The hydraulic unit on a coil tong needs a front cover that survives knocks from slings and coils. Ten a year, painted, indoors.

Heights are from the datum level, widths from the centre line. Two side walls, 5 mm thick, meet the cover from behind. Their outer faces are 184.5 mm out at level 0 and lean outward 2.4° going up. Their front edges run straight down to -704, turn backward through 65° on an 8 mm radius, and go on for about 237 mm. A lid joins at 175, and on it stands a lamp 130 mm wide inside a 160 mm guard; the front must not hide them.

An oil level glass behind the cover at (0, -575) has to be read from outside, and the motor needs air. A perforated sheet of 264 × 274 mm, centred at (0, -550), will be welded behind. A 100 × 90 mm plate at (70, -278) is held by four 4 mm rivets, at ±42 and ±37 mm from its centre.

Knocks ask for thickness, and 5 mm mild steel also welds easily to the walls. I make face and sloping underside from one laser-cut blank with a single 65° bend. That removes a weld along the corner most likely to be hit. The inner radius of 8 mm follows the side walls.

The face tapers with the walls and stands 5 mm beyond them on each side, which gives a ledge for the weld. It is 320 mm wide at the bend and about 399 mm at the top, and the slope keeps the 320 mm.

A window of 240 × 250 mm gives air and a view of the level glass, and leaves the perforated sheet a 12 mm lap all round. The top edge is at 243, with a notch 185 mm wide cut down to the lid at 175, so lamp and guard stay in view. Four 4.2 mm holes take the rivets. The outer edges are broken by 0.4 mm so the paint holds.

CAD program (build123d, mm):

```python
"""Hood front."""

from math import acos, atan2, cos, hypot, radians, sin, tan
from build123d import *

SIDES = (1, -1)  # right, left
EDGE_BREAK = 0.4  # on the edges that a hand meets, and for the paint
HOOD_T = 5
HOOD_TOP = 243
HOOD_BEND_Z = -704
HOOD_FOOT_W = 320
HOOD_TAPER = 2.4
HOOD_BEND = 65
HOOD_BEND_R = 8
HOOD_SLOPE = 237
NOTCH_W = 185
LID_Z = 175
WINDOW = (240, 250)
WINDOW_Z = -550
RATING, RATING_AT, RIVET_INSET = (100, 90, 2), (70, -278), 8


def outline(*corners):
    """A sketch drawn anticlockwise round circles (x, y, radius). A negative radius is a hollow, none a sharp corner."""
    corners = [(*c, 0)[:3] for c in corners]
    runs = []
    for (x0, y0, r0), (x1, y1, r1) in zip(corners, corners[1:] + corners[:1]):
        a = atan2(y1 - y0, x1 - x0) - acos((r0 - r1) / hypot(x1 - x0, y1 - y0))
        runs.append(((x0 + r0 * cos(a), y0 + r0 * sin(a)), (x1 + r1 * cos(a), y1 + r1 * sin(a)), (-sin(a), cos(a))))
    with BuildSketch() as sketch:
        with BuildLine():
            for (start, end, heading), (following, _, _) in zip(runs, runs[1:] + runs[:1]):
                Line(start, end)
                if hypot(end[0] - following[0], end[1] - following[1]) > 1e-6:
                    TangentArc(end, following, tangent=heading)
        make_face()
    return sketch.sketch


def both_sides(corners):
    """The corners of a right half, followed by their mirror images."""
    return corners + [(-x, *rest) for x, *rest in reversed(corners) if x]


def windows(face):
    return [wire for wire in face.inner_wires() if len(wire.edges()) > 1]


def cut_edges(*faces):
    """The edges of these faces' outlines and windows."""
    return [edge for face in faces for wire in (face.outer_wire(), *windows(face)) for edge in wire.edges()]


RIVETS = [(RATING_AT[0] + a * (RATING[0] / 2 - RIVET_INSET), RATING_AT[1] + b * (RATING[1] / 2 - RIVET_INSET)) for a in SIDES for b in SIDES]


def hood_face(low):
    """The hood's front in the flat, down to y = low."""
    top = HOOD_FOOT_W / 2 + (HOOD_TOP - HOOD_BEND_Z) * tan(radians(HOOD_TAPER))
    foot = [(HOOD_FOOT_W / 2, y) for y in sorted({low, HOOD_BEND_Z})]
    with BuildSketch() as face:
        add(outline(*both_sides([*foot, (top - 5, HOOD_TOP - 5, 5), (NOTCH_W / 2 + 5, HOOD_TOP - 5, 5), (NOTCH_W / 2 - 5, LID_Z + 5, -5)])))
        with Locations((0, WINDOW_Z)):
            RectangleRounded(*WINDOW, 3, mode=Mode.SUBTRACT)
        with Locations(*RIVETS):
            Circle(2.1, mode=Mode.SUBTRACT)
    return face.sketch


bend = Axis((0, HOOD_BEND_Z, -HOOD_BEND_R), (1, 0, 0))
with BuildPart() as part:
    extrude(hood_face(HOOD_BEND_Z), HOOD_T)
    edge = part.faces().sort_by(Axis.Y)[0]
    revolve(edge, bend, HOOD_BEND)
    extrude(edge.rotate(bend, HOOD_BEND), HOOD_SLOPE)
    flats, bends = (part.faces().filter_by(kind).sort_by(SortBy.AREA) for kind in (GeomType.PLANE, GeomType.CYLINDER))
    rim = cut_edges(*flats[-4:], *bends[-2:])
    chamfer([e for e in rim if rim.count(e) == 1], EDGE_BREAK)

result = part.part
```
